Please design the left outer wall of a coffee brewer's cabinet. Measure y back from the cabinet's front, z up from the worktop and x inward from the wall's outer face.

- Bottom panel: top at z 18, holes for 4.2 mm tapping screws at x 9, y 55, 220 and 378. Leg nuts, 14 mm across flats, stand on it at x 18, y 18 and 414.
- Deck sheet: underside at z 64.8.
- Front sheet, 1.2 mm: its outer face leans back 3.3° and would meet the deck's top, z 66, at y 214; a 25 mm cove rounds that corner and leaves the deck at about y 190. Below the deck, the sheet's apron has its inner face at y 1.2, and its lip runs back on the bottom panel to y 15.
- Back: inner face at y 430.8.
- Head floor: underside at z 435, flat from x 10.6 inward.
- A cross brace fills the top 32 mm behind the front sheet.

A water bottle puts 112 N on this wall, at y 133. Spills are common. We need 2,000 a year.

The cabinet's sheets meet this wall along its edges, so it is one L-shaped web with a flange behind each sheet. I take 1.2 mm 304, laser cut and bent on a press brake, for spot welding.

The column's web is about 190 mm deep at the top. The bottle's moment about its middle is 112 × 201 = 22.5 N·m. Over a section modulus of 1.2 × 190² / 6 = 7,200 mm³ that is about 3 MPa, so strength doesn't set the thickness.

The bottom and rear flanges are 15 mm, and those under the deck and the slope are 12 mm. The top one is 22 mm, because the head floor is flat only from 10.6 mm inward and needs 10 mm of lap for the welds. The slope's flange stops below the brace, which then lies straight against the web.

The bottom flange has three 3.2 mm pilot holes for the tapping screws, and a 19 mm round notch clears each leg nut.

CAD program (CadQuery, mm):

```python
"""Left side."""

from math import cos, radians, sin, tan
import cadquery as cq

T = 1.2
BEND = 2 * T
LIP, WIDE_LIP, LAND = 15, 22, 12  # flange widths
PILOT_D = 3.2
SCREW_EDGE = 9
WIDTH = 407
DEPTH = 432
BASE_Z = 18
DECK_Z = 66
COLUMN_Z = 435
SLOPE_Y, SLOPE, COVE_R = 214, 3.3, 25
BOTTOM_SCREW_YS = (55, 220, 378)
BRACE_H = 32
LEG_INSET = 18
LEG_NOTCH_D = 19


def slope_y(z, inset=0):
    """Where the sloping front stands at height z, or a line so far behind it."""
    return SLOPE_Y + (z - DECK_Z) * tan(radians(SLOPE)) + inset / cos(radians(SLOPE))


LEGS = [(x, y) for x in (LEG_INSET, WIDTH - LEG_INSET) for y in (LEG_INSET, DEPTH - LEG_INSET)]


def flange(start, end, leg):
    """Bends a leg up from the edge start-end of a web that lies to the left of it."""
    along = cq.Vector(*end) - cq.Vector(*start)
    plane = cq.Plane(origin=(*start, 0), xDir=(-along.y, along.x, 0), normal=along)
    return (
        cq.Workplane(plane)
        .moveTo(0.5, 0)
        .lineTo(0, 0)
        .tangentArcPoint((-BEND, BEND), relative=False)
        .lineTo(-BEND, leg)
        .lineTo(-T, leg)
        .lineTo(-T, BEND)
        .tangentArcPoint((0, T), relative=False)
        .lineTo(0.5, T)
        .close()
        .extrude(along.Length)
    )


def holes(d, places, depth=8):
    """Tools for round holes through the bottom flange."""
    return (
        cq.Workplane("XZ", origin=(0, BASE_Z, 0))
        .pushPoints(places)
        .circle(d / 2)
        .extrude(depth / 2, both=True)
    )


def side_frame(top):
    """An L-shaped side in (y, z), flanged under the front panel, the top, the back and the bottom; it leaves room for the brace."""
    low, deck, high, rear = BASE_Z + BEND, DECK_Z - T - BEND, top - BEND, DEPTH - T - BEND
    cove = (slope_y(DECK_Z + COVE_R, -COVE_R), DECK_Z + COVE_R)
    cove_end = cove[1] - (COVE_R + T + BEND) * sin(radians(SLOPE))
    slope_top = top - BRACE_H - T
    cove_top, nose, slope_end, slope_start = [
        (slope_y(z, T + BEND), z) for z in (cove_end, high, slope_top, cove_end + BEND)
    ]
    web = (
        cq.Workplane("XY")
        .polyline([
            (T, low), (rear, low), (rear, high), nose,
            cove_top, cove, (cove[0], deck), (T, deck),
        ])
        .close()
        .extrude(T)
        .cut(cq.Workplane("XY").center(*cove).circle(COVE_R + T).extrude(T))
    )
    return (
        web
        .union(flange((LIP + T, low), (rear, low), LIP))
        .union(flange((rear, low), (rear, high), LIP))
        .union(flange((rear, high), nose, WIDE_LIP))
        .union(flange(slope_end, slope_start, LAND))
        .union(flange((cove[0] - BEND, deck), (BEND, deck), LAND))
        .cut(holes(PILOT_D, [(y, SCREW_EDGE) for y in BOTTOM_SCREW_YS]))
        .cut(holes(LEG_NOTCH_D, [(y, x) for x, y in LEGS[:2]]))
    )


result = side_frame(COLUMN_Z)
```
